A drone's tailplane sits on two booms and carries a fin at each end. Four ribs, 240 a year, take these joints: one over each boom and one at each tip. The section is symmetrical, 14% thick on a 190 mm chord, under 1 mm skins; all places are behind the leading edge. A 12 mm spar tube passes at 28 mm, and a web closes the ribs at 121 mm. Inside the skins' leading edge lies a strip 0.8 mm thick, which reaches back to 10 mm. At a boom, two M4 bolts come up from below at 48 and 88 mm, each through an 8 mm sleeve whose flat end stands 10.5 mm under the chord line. At a tip, one M4 screw comes in sideways at 106 mm. At a tip, the rudder's lead ends in a 9 by 5 mm socket, which is glued into the rib at 68 mm and takes the plug of the fin's lead. Each boom's share of the air load is about 40 N.

One shape serves both places, with boom threads and fin thread in every rib. That makes one part of 240 a year, and the unused holes cost little.

The load is light; the threads decide the thickness. The boom bolts screw into the rib's edge, and 8 mm of aluminium leaves 2 mm beside an M4 thread. Plywood would not hold it. The outline and openings are cut by laser, then the holes are drilled and tapped in a jig.

The lower edge is curved, so each boom bolt gets a flat seat 9 mm wide, 10.5 mm under the chord line. The 8 mm sleeve bears on it squarely, metal on metal.

Between the bolts a slot 24 by 13 mm takes the socket on its flat floor, 11 mm long, and keeps 6 mm of metal to each thread.

The model, in OpenSCAD:

```openscad
/*
Tail hard rib. Tapped M4 through its height for a boom, and through its face for a fin.

It lies flat: X runs aft from the leading edge, and Y up from the chord line.
*/

$fn = 96;

eps = 0.01;

BOND = 0.1;  // glue line
SKIN = 1.0;
TRAILING_EDGE = 2.2;
NOSE_STRIP = [10, 0.8];  // depth, wall: both skins lap on to it at the leading edge
REAR_TUBE = [12, 0.9];
TAIL_FOIL = 0.14;  // thickness; it has no camber
TAIL_CHORD = 190;
ELEVATOR = [816, 53, 8.5];
TAIL_SPAR_Y = 28;
TAIL_WIRE_Y = 68;
TAIL_BOLT_Y = [48, 88];
FIN_SCREW_Y = 106;
TAIL_HARD_T = 8;
HINGE_SPAR_T = 6;

TAIL_RIB_END = TAIL_CHORD - ELEVATOR[1] - (ELEVATOR[2] + 1.5 + HINGE_SPAR_T);
CRUSH_SLEEVE = [8, 4.3, 11, 1.5];  // outside, bore, flange and its thickness
TAIL_SEAT = 10.5;  // the sleeve's flat seat on a hard rib lies so far under the chord
TAIL_SLOT = [TAIL_WIRE_Y - 12, TAIL_WIRE_Y + 12, 13];

FOIL_STEPS = 144;

// Height of the upper surface at y behind the leading edge.
function foil_z(y) =
    let (s = y / TAIL_CHORD,
         half = 5 * TAIL_FOIL * (0.2969 * sqrt(s) - 0.126 * s - 0.3516 * pow(s, 2)
                                 + 0.2843 * pow(s, 3) - 0.1036 * pow(s, 4)))  // NACA four-digit series
    TAIL_CHORD * half + s * min(TRAILING_EDGE / 2, TAIL_CHORD / 150);

// A point of the upper surface, moved in by an inset square to the skin.
function foil_point(y, inset) =
    let (slope = (foil_z(y + 1e-3) - foil_z(y - 1e-3)) / 2e-3)
    [y, foil_z(y)] + inset / sqrt(1 + slope * slope) * [slope, -1];

// The upper surface, from the leading edge to last, an inset inside the skin.
function foil_edge(inset, last) = [
    [inset, 0],
    for (k = [1 : FOIL_STEPS]) foil_point(last * pow(k / FOIL_STEPS, 2), inset)
];

module foil(inset, last) {
    upper = foil_edge(inset, last);
    polygon(concat(upper, [for (k = [FOIL_STEPS : -1 : 1]) [upper[k][0], -upper[k][1]]]));
}

module slot(first, end, height) {
    hull()
        for (x = [first + height / 2, end - height / 2])
            translate([x, 0]) circle(d = height);
}

// The rib's outline, set back for the nose strip.
module rib_outline(last) {
    difference() {
        foil(SKIN + BOND, last + 5);
        difference() {
            square([2 * NOSE_STRIP[0] + 1.2, 100], center = true);
            foil(SKIN + BOND + NOSE_STRIP[1] + BOND, last + 5);
        }
        translate([last, -100]) square(200);
    }
}

module tail_hard_blank() {
    linear_extrude(TAIL_HARD_T, center = true)
        difference() {
            rib_outline(TAIL_RIB_END);
            translate([TAIL_SPAR_Y, 0]) circle(d = REAR_TUBE[0] + 2 * BOND);
            translate([FIN_SCREW_Y, 0]) circle(d = 4);
            slot(TAIL_SLOT[0], TAIL_SLOT[1], TAIL_SLOT[2]);
            for (y = TAIL_BOLT_Y)
                translate([y, -TAIL_SEAT - 3])
                    square([CRUSH_SLEEVE[0] + 1, 6], center = true);
        }
}

difference() {
    tail_hard_blank();
    for (y = TAIL_BOLT_Y)
        translate([y, 0, 0])
            rotate([90, 0, 0])
                cylinder(d = 4, h = 40 + 2 * eps, center = true);
}
```
